We need the soft ring that lets a small rolling robot shear forward and tip over. Two alike rings sit side by side on four common rods, each 2.5 mm in diameter and 54 mm long, at the corners of a 94 mm square. Leave 2 mm free between the rings for the wire fittings, and end flush with the rods.

Wires pull the rods toward the middle with 1.8 N each, steadily, and shear the square 30° either way. At full lean the pair may push back with at most 2.3 N at the top side. The walls must not buckle under the steady pull, and must spring back to square. Keep a radius of 34 mm round the middle clear at every lean.

Tools may have two parts and no side-moving cores. The robot runs on dry indoor floors. We need 20 rings a year.

The ring must bend easily and still stand up to the wires. Silicone of 55 Shore A, about 3 MPa, does both with walls 5.5 mm thick. Over the pair's 52 mm width the spring force at full lean is about 1.9 N, and a wall buckles at 2.8 N if taken as pinned. At 4.5 mm it would buckle at 1.5 N; at 6.5 mm it would push back with 3.1 N.

Each ring is 26 mm wide, which leaves the 2 mm slit. At 30° lean the straight line from rod to rod passes 40.7 mm from the middle. Half the wall takes 2.75 mm of that, and the wall's S-bend up to about 3 mm more, so the inner faces stay about 35 mm from the middle: 1 mm clear of the 34 mm radius.

A 7 mm bead surrounds each rod and gives a round corner to roll over. The bores are 2.2 mm, so the silicone grips the rod, and their mouths are chamfered 0.3 mm for entry.

The section is constant along the rods. A two-part mould presses it with a straight pull, and fixed pins form the bores. The rims are rounded 0.6 mm.

The part in build123d (millimetres):

```python
"""Shell. One band: four walls between four beads."""

from build123d import *

PITCH = 94  # rod to rod
WALL = 5.5
BEAD_D = 7  # round each rod
BEAD_BLEND = 1.5
RIM_R = 0.6
BAND_W = 26
ROD_BORE = 2.2  # the silicone grips the rod
ROD_CHAMFER = 0.3
CORNERS = [Vector(i, j) * (PITCH / 2) for i, j in ((-1, -1), (1, -1), (1, 1), (-1, 1))]

with BuildPart() as band:
    with BuildSketch() as loop:
        with PolarLocations(PITCH / 2, 4):
            Rectangle(WALL, PITCH)
        with Locations(*CORNERS):
            Circle(BEAD_D / 2)
        fillet(loop.vertices(), BEAD_BLEND)
    extrude(amount=BAND_W / 2, both=True)
    fillet(band.faces().filter_by(Plane.XY).edges(), RIM_R)
    with Locations(*CORNERS):
        Hole(ROD_BORE / 2)
    chamfer([e for e in band.edges(Select.LAST).filter_by(GeomType.CIRCLE)], ROD_CHAMFER)

result = band.part
```
